- A mower's blade motor hangs in a plastic cup that moves up and down by 35 mm. This part guides it.
- Datum: the chassis face that carries the part, on the cup's vertical axis; heights run upward.
- Cup: 76 mm across, 75.8 mm in its upper part. It always spans from −5 to +47 mm.
- Chassis: an 88 mm bore below the datum, where a wiper seal ends at −5 mm and must be held down. Four screw bosses for 4.2 mm screws, on a 110 mm circle at 45°.
- A lifting screw stands 54 mm ahead of the axis. Its 6 mm journal ends in a shoulder at +7 mm, and a clip holds it under the datum. A thin M10 nut, fixed on the screw from +7 to +12 mm, is the lower stop.
- The cup's lug, 12 mm wide, reaches forward to the screw. Its nut comes down to +12 mm.
- From +41 mm up, a tray edge stands 45 mm behind the axis.
- Loads: 111 N sideways, 100 N upward. The blade's radius is 125 mm; its tip should tilt little over 1 mm.
- Damp, dusty; 8,000 a year.

The cup must slide for years without grease, so the guide is acetal. A moulding gives flange, slot and ribs; a moulded bore would have draft, so this one is bored parallel to 76.3 mm.

The bore runs from −5 to +47 mm, all of the 52 mm that the cup offers. A lead-in takes 1.5 mm at each end, so 49 mm guide the cup. Play is 0.3 mm on the cup's lower part and 0.5 above. The tip then tilts by (0.15 + 0.25)/49 × 125 = 1.02 mm.

A 126 mm flange, 3 mm thick, takes the four screws. Below it a spigot of 87.8 mm centres the guide in the chassis and holds the wiper down. Six gussets carry side load from the sleeve into the flange.

The slot in front is 13.3 mm wide at the top and narrows toward +12 mm, which still clears the lug. A boss on the flange, up to +7 mm, is the footstep for the lifting screw; the flange's underside takes the clip.

The model, in CadQuery:

```python
"""Guide. The sleeve in which the motor cup slides, bored from end to end; z from the lawn."""

import math
import cadquery as cq

CUT_LOW = 25
WALL = 3
DRAFT = 0.6
FLOOR_Z = 83
CLEAR_D = 4.6
CUP_D = 76
LUG_TOP = 100
WIPER = (CUP_D, 88, 5)
GUIDE_Z, GUIDE_TOP, GUIDE_CIRCLE, GUIDE_FLANGE_D, GUIDE_PLAY = 93, 140, 110, 126, 0.3
SCREW_OFFSET = 54
JOURNAL_D = 6
NUT_LENGTH = 20
LOW_STOP_Z = CUT_LOW + LUG_TOP - NUT_LENGTH
STOP_NUT_THICK = 5  # ISO 4035 M10
FOOTSTEP_Z = LOW_STOP_Z - STOP_NUT_THICK


def tan(degrees):
    return math.tan(math.radians(degrees))


def peg(d, z0, z1, draft=0.0):
    """A round boss or core pin, d across at z0, that narrows toward z1 by its draft (widens, if that is negative)."""
    base, axis = cq.Vector(0, 0, z0), cq.Vector(0, 0, math.copysign(1, z1 - z0))
    length = abs(z1 - z0)
    if draft:
        solid = cq.Solid.makeCone(d / 2, d / 2 - length * tan(draft), length, base, axis)
    else:
        solid = cq.Solid.makeCylinder(d / 2, length, base, axis)
    return cq.Workplane(obj=solid)


def rib(x0, x1, thick, z0, z1, reach=None):
    """A drafted rib along x, thick at its root z0. With reach, it is a gusset that ends there at z1."""
    lean = abs(z1 - z0) * tan(DRAFT)
    ends = ((z0, x0, x1, thick / 2), (z1, x0 + lean, x1 - lean if reach is None else reach, thick / 2 - lean))
    wires = [
        cq.Wire.makePolygon([cq.Vector(*p) for p in ((a, -t, z), (b, -t, z), (b, t, z), (a, t, z))], close=True)
        for z, a, b, t in ends
    ]
    return cq.Workplane(obj=cq.Solid.makeLoft(wires, True))


def guide_screws():
    offset = GUIDE_CIRCLE / 2 / math.sqrt(2)
    return [(x, y) for x in (-offset, offset) for y in (-offset, offset)]


LUG_WIDTH = 12
GUIDE_FOOT, GUIDE_BORE, GUIDE_MOUTH = FLOOR_Z + WIPER[2], CUP_D + GUIDE_PLAY, (1, 1.5)  # the lead-in, across and along


def guide_slot():
    """The slot for the cup's lug."""
    slot = rib(GUIDE_BORE / 2 - 3, GUIDE_BORE / 2 + 6, LUG_WIDTH + 1.3, GUIDE_TOP, LOW_STOP_Z)
    return slot.rotate((0, 0, 0), (0, 0, 1), -90)


top, outside = GUIDE_Z + WALL, CUP_D + 7
guide = (
    peg(GUIDE_FLANGE_D, GUIDE_Z, top)
    .union(peg(outside, top, GUIDE_TOP, DRAFT))
    .union(peg(WIPER[1] - 0.2, GUIDE_Z, GUIDE_FOOT, 1))  # pilot, which also holds the wiper down
    .cut(peg(WIPER[1] - 3.4, GUIDE_FOOT, GUIDE_Z, 1).cut(peg(GUIDE_BORE + 4, GUIDE_FOOT, GUIDE_Z, -1)))
)

gusset = rib(outside / 2 - 1.5, GUIDE_CIRCLE / 2 + 5, 2.2, top, GUIDE_TOP - 8, reach=outside / 2 + 1)
for i in range(6):
    guide = guide.union(gusset.rotate((0, 0, 0), (0, 0, 1), 60 * i))

bore = GUIDE_BORE / 2
bore_core = (
    cq.Workplane("XZ")
    .polyline([
        (0, GUIDE_FOOT),
        (bore + 0.4, GUIDE_FOOT),
        (bore, GUIDE_FOOT + GUIDE_MOUTH[1]),
        (bore, GUIDE_TOP - GUIDE_MOUTH[1]),
        (bore + GUIDE_MOUTH[0], GUIDE_TOP),
        (0, GUIDE_TOP),
    ])
    .close()
    .revolve(360, (0, 0, 0), (0, 1, 0))
)
guide = guide.cut(bore_core).cut(guide_slot())

# footstep of the height screw
guide = (
    guide
    .union(peg(JOURNAL_D + 6.5, FOOTSTEP_Z, top, -1).translate((0, -SCREW_OFFSET, 0)))
    .cut(peg(JOURNAL_D + 0.2, GUIDE_Z, FOOTSTEP_Z, -0.5).translate((0, -SCREW_OFFSET, 0)))
)

screw_holes = (
    cq.Workplane("XY", origin=(0, 0, GUIDE_Z))
    .pushPoints(guide_screws())
    .circle(CLEAR_D / 2)
    .extrude(WALL)
)
result = guide.cut(screw_holes)
```
